- A welding table's flange must be driven by a hub without electrical contact. Six pegs carry the torque across the gap.
- Datum: the hub's top face. Hub holes: 20 mm, reamed 10 mm deep, on a 96 mm circle.
- From 0 to 5 mm lies an insulating disc with 20.5 mm holes.
- From 5 to 14 mm is the flange, with 20 mm reamed through holes. Another insulating piece partly covers them, so nothing may stand above 14 mm.
- Peak torque is 1830 N m, in both directions. Count on no help from friction.
- No rattle when the table reverses.
- Dry and roofed over; 720 pegs a year.

Each peg takes 1830 / (6 × 0.048) = 6.4 kN. Over a 20 mm circle that is 20 MPa in shear, which glass-epoxy laminate can bear while it insulates. A steel pin would need an insulating sleeve as well.

The peg is plain: 20.04 mm diameter and 33 mm long. Pressed into both reamed holes, it starts with no play to hammer out on reversal. It fills 20 mm of the hub, whose holes must be reamed 10 mm deeper for it, crosses the 5 mm disc and enters the flange by 8 mm, ending 1 mm short of its upper face.

Both ends have 1 mm chamfers to start the press fit. That leaves 7 mm bearing in the flange: 6350 / (20 × 7) = 45 MPa, the highest mean pressure on the peg. Turning from rod gives the diameter the press fit needs. The glass calls for carbide tools, and for the dust to be drawn off.

The depth and the material come from tipping. With hub holes 10 mm deep and a 23 mm peg, the pushes of hub and flange lie 13 mm apart, so the two holes must hold it with 6350 × 13 = 83 N m. Shared by the cube of their bearing lengths, 9 and 7 mm, the hub's part is 56 N m. At the mouth of its hole that adds 6 × 56 000 / (20 × 9²) = 207 MPa to a mean of 35 MPa. Phenolic laminate crushes at roughly 170 MPa along its layers, so at peak torque the peg would work loose. The hub's designer is therefore asked to ream the holes 20 mm deep, for which the 43 mm thick hub has room, and the peg is 33 mm long and of glass-epoxy laminate. The pushes then lie 18 mm apart, which makes 6350 × 18 = 114 N m, and the hub's part is 109 N m. Over its 19 mm of bearing that adds 6 × 109 000 / (20 × 19²) = 91 MPa to a mean of 17 MPa. Glass-epoxy laminate bears these 108 MPa, and the 75 MPa in bending.

CAD program (build123d, mm):

```python
"""Drive dowel, of glass-epoxy laminate. z = 0 is its lower end, 20 mm below the hub's top face."""

import math
from collections import namedtuple
from build123d import *

LEAD = 0.5  # lead-in chamfer
PRESS = 0.02  # half the peg's interference on diameter
GROOVE_W = 3
DRIVE_DOWELS = (6, 96, 20, 30)
DRIVE_DOWEL_L = 33  # 20 in the hub, 5 across the disc and 8 in the flange
HERE = Location()
CUT = Mode.SUBTRACT


def up(z):
    return Pos(0, 0, z)


def many(at):
    return at if isinstance(at, list) else [at]


def each(places, shift):
    return [at * then for at in many(places) for then in many(shift)]


def disc(d):
    with BuildSketch() as sketch:
        Circle(d / 2)
    return sketch.sketch


def oblong(w, h, r=0):
    with BuildSketch() as sketch:
        RectangleRounded(w, h, r) if r else Rectangle(w, h)
    return sketch.sketch


def pad(at, sketch, height, edge=0, slope=0, mode=Mode.ADD):
    """Extrudes a sketch from each place, with draft and a rounded far edge if given."""
    with BuildPart() as lump:
        extrude(sketch, amount=height, dir=(0, 0, 1))
        if slope:
            draft([f for f in lump.faces() if abs(f.normal_at().Z) < 0.5], Plane.XY, math.copysign(slope, height))
        if edge:
            fillet(lump.edges().group_by(Axis.Z)[-1 if height > 0 else 0], edge)
    add([place * lump.part for place in many(at)], mode=mode)


def rod(at, d, height, mode=Mode.ADD):
    pad(at, disc(d), height, mode=mode)


def contour(steps, side, lead=LEAD):
    """The (r, z) corners of a row of (diameter, length) steps, with each free edge chamfered. side: 1 outside, -1 inside."""
    points, z = [], 0
    for k, (d, length) in enumerate(steps):
        r = d / 2
        free = [lead and d > 0 and (not 0 <= n < len(steps) or side * (d - steps[n][0]) > 3 * lead) for n in (k - 1, k + 1)]
        points += [(r - side * lead, z), (r, z + lead)] if free[0] else [(r, z)]
        z += length
        points += [(r, z - lead), (r - side * lead, z)] if free[1] else [(r, z)]
    return points


Turned = namedtuple("Turned", "steps bores lead", defaults=((), LEAD))


def spin(points, at=HERE, mode=Mode.ADD):
    """Revolves an (r, z) outline about the place's axis."""
    with BuildPart() as lump:
        with BuildSketch(Plane.XZ):
            Polygon(*points, align=None)
        revolve(axis=Axis.Z)
    add([place * lump.part for place in many(at)], mode=mode)


def turn(shape, at=HERE):
    length = sum(step[1] for step in shape.steps)
    spin(contour(shape.steps, 1, shape.lead) + contour(shape.bores or [(0, length)], -1, shape.lead)[::-1], at)


def pilot_hole(feature):
    """Diameter and full depth of the drill that goes before a tap or reamer."""
    if feature.kind == "tap":
        return round(feature.size - feature.pitch + 0.01, 1), feature.depth + 2 * feature.pitch
    return (feature.size - 0.2, feature.depth + 0.5) if feature.kind == "ream" else (feature.size, feature.depth)


def machine(features):
    for f in features:
        if f.kind == "groove":
            inner, outer = (f.size - GROOVE_W) / 2, (f.size + GROOVE_W) / 2
            spin([(inner, -f.depth), (outer, -f.depth), (outer, 0), (inner, 0)], f.places, CUT)
            continue
        sketch = oblong(*f.size) if isinstance(f.size, tuple) else disc(f.size)
        pad(each(f.places, up(f.over)), sketch, -f.over - f.depth, mode=CUT)
        if f.kind in ("tap", "ream"):
            d, depth = pilot_hole(f)
            rod(f.places, d, -depth, CUT)
        if f.lead:
            spin([(0, -f.lead), (f.size / 2, -f.lead), (f.size / 2 + f.lead, 0), (0, 0)], f.places, CUT)


DRIVE_DOWEL_D = DRIVE_DOWELS[2]
DRIVE_DOWEL = Turned([(DRIVE_DOWEL_D + 2 * PRESS, DRIVE_DOWEL_L)], (), 1)
shape = DRIVE_DOWEL
features = ()

with BuildPart() as piece:
    turn(shape)
    machine(features)

result = piece.part
```
